A sprinkler's drum turns on this fixed tube, which brings in 17 L/min and holds the wheel that the drive rolls round: 30 teeth, 0.6 mm module, 25°, shift -0.25, for a 9-tooth pinion 11.6 mm off the axis. From the wheel's inlet-side face (z = 0, inlet toward +z), the pinion's teeth span z = -8.6 to -0.7; a 12 x 18 x 1 mm washer lies on the face; O-rings 12 x 2.5 and 11.5 x 2 seal in bores of 16.4 mm (z = 1 to 4.1) and 14.9 mm (z = 16.6 to 19.3), the first while turning. A clutch holds the tube from z = 20.3, with two 3 mm keys 4.8 mm from the axis and four sprung fingers that end at z = 30.3 and close to 10.2 mm. At 6 bar the drum pulls with 68 N; 300,000 a year.

Both seals run on the outside, so no parting line may cross them. The tube is moulded in acetal along its axis, with side jaws only for the neck beyond the seals. The price is a taper of 0.55° from 12 mm at the washer. The seals' bores still squeeze the turning ring by about 12% and the standing one by 19%.

The wheel is 8 mm wide, to take the whole length of the pinion's mesh. Its end face carries the drum's 68 N through the washer. At the other end the tube narrows to a 10 mm neck, and the clutch's fingers close behind an 11.4 mm lip, with about 0.6 mm of hold on the radius. Two keyways, 3.1 mm wide, take the torque and leave about 1 mm of wall.

The bore is 7.1 mm at its narrowest, or 40 mm², so 17 L/min runs at 7 m/s. It widens to a hollow inside the wheel and is open at the end.

The part in FreeCAD (millimetres):

```python
"""Central tube. The clutch holds it still and snaps into its neck; the output gear walks round its head.
The wheel's inlet-side face, the brief's z = 0, lies here at z = WASHER_Z = 37.7; the inlet is toward +z in both."""

from math import acos, cos, degrees, radians, sin, tan
import FreeCAD as App
import Part
from FreeCAD import Vector

PLAY = 0.2
MODULE = 0.6
PRESSURE_ANGLE = 25
WHEEL = 30
SHIFT = 0.25
BACKLASH = 0.22
GEARS = 4
GEAR_Z = 16.6
LEVEL = 3.2
HEAD_W = 8
HEAD_Z = GEAR_Z + GEARS * LEVEL + 0.3
WASHER_Z = HEAD_Z + HEAD_W
TUBE_D, TUBE_DRAFT, HEAD_HOLLOW, LOCK_Z, LOCK_R, TUBE_END, KEY_W, KEY_R = 12, 0.55, 5.3, 68, 5, 70.5, 3, 4.7
CLUTCH_Z = 58


def polar(r, angle):
    return Vector(r * cos(radians(angle)), r * sin(radians(angle)), 0)


def turned(points):
    """Revolves a section of (r, z) about Z."""
    section = Part.makePolygon([Vector(r, 0, z) for r, z in points + points[:1]])
    return Part.Face(section).revolve(Vector(0, 0, 0), Vector(0, 0, 1), 360)


def drafted(r, length):
    """What is left of a radius after that length of the least draft."""
    return r - length * tan(radians(TUBE_DRAFT))


def gear_outline(teeth, shift):
    """Involute teeth with flared roots, the first on +X."""
    pitch, angle = MODULE * teeth / 2, radians(PRESSURE_ANGLE)
    addendum, dedendum = (0.85, 1.35) if shift > 0 else (1, 1.2)
    base, root, tip = pitch * cos(angle), pitch + MODULE * (shift - dedendum), pitch + MODULE * (shift + addendum)
    involute = lambda r: degrees(tan(acos(base / r)) - acos(base / r))
    thick = 90 / teeth + degrees((MODULE * shift * tan(angle) - BACKLASH / 4) / pitch)
    low = max(base + 0.01, root + 0.15)
    flank = [(r, thick + involute(pitch) - involute(r)) for r in (low, (low + tip) / 2, tip)]
    foot, step = flank[0][1] + degrees(0.12 / root), 360 / teeth
    edges = []
    for a in [k * step for k in range(teeth)]:
        rise = [polar(r, a - half) for r, half in flank]
        fall = [polar(r, a + half) for r, half in reversed(flank)]
        edges += [
            Part.LineSegment(polar(root, a - foot), rise[0]).toShape(),
            Part.Arc(*rise).toShape(),
            Part.LineSegment(rise[2], fall[0]).toShape(),
            Part.Arc(*fall).toShape(),
            Part.LineSegment(fall[2], polar(root, a + foot)).toShape(),
            Part.LineSegment(polar(root, a + foot), polar(root, a + step - foot)).toShape(),
        ]
    return Part.Wire(edges)


def tube_r(z):
    return drafted(TUBE_D / 2, z - WASHER_Z)


def keyways():
    length = TUBE_END - CLUTCH_Z + PLAY
    flare = 2 * length * tan(radians(TUBE_DRAFT))
    sections = []
    for z, grow in ((CLUTCH_Z - PLAY, 0), (CLUTCH_Z - PLAY + length, flare)):
        x, y = (KEY_W + 0.1 + grow) / 2, (30 + grow) / 2
        corners = [(-x, -y), (x, -y), (x, y), (-x, y), (-x, -y)]
        sections.append(Part.makePolygon([Vector(u, KEY_R + 15 + v, z) for u, v in corners]))
    keyway = Part.makeLoft(sections, True, True)
    return keyway.fuse(keyway.mirror(Vector(0, 0, 0), Vector(0, 1, 0)))


neck, lip = CLUTCH_Z + 2.5, LOCK_Z + 1
head = Part.Face(gear_outline(WHEEL, -SHIFT)).extrude(Vector(0, 0, HEAD_W)).translated(Vector(0, 0, HEAD_Z))
stem = turned([
    (0, WASHER_Z), (TUBE_D / 2, WASHER_Z), (tube_r(neck), neck), (LOCK_R, LOCK_Z - 0.5), (LOCK_R, LOCK_Z),
    (tube_r(LOCK_Z), LOCK_Z), (tube_r(lip), lip), (LOCK_R, TUBE_END), (0, TUBE_END),
])
hollow = HEAD_Z + HEAD_HOLLOW
bore = turned([(0, HEAD_Z), (5.3, HEAD_Z), (5.2, hollow), (3.9, hollow), (3.55, TUBE_END), (0, TUBE_END)])
rim = [
    e for e in bore.Edges
    if len(e.Vertexes) == 1 and e.Vertexes[0].Point.isEqual(Vector(5.2, 0, hollow), 1e-6)
]
bore = bore.makeFillet(0.8, rim)
tube = head.fuse(stem).removeSplitter().cut(keyways()).cut(bore).removeSplitter()

result = tube
Part.show(result)
```
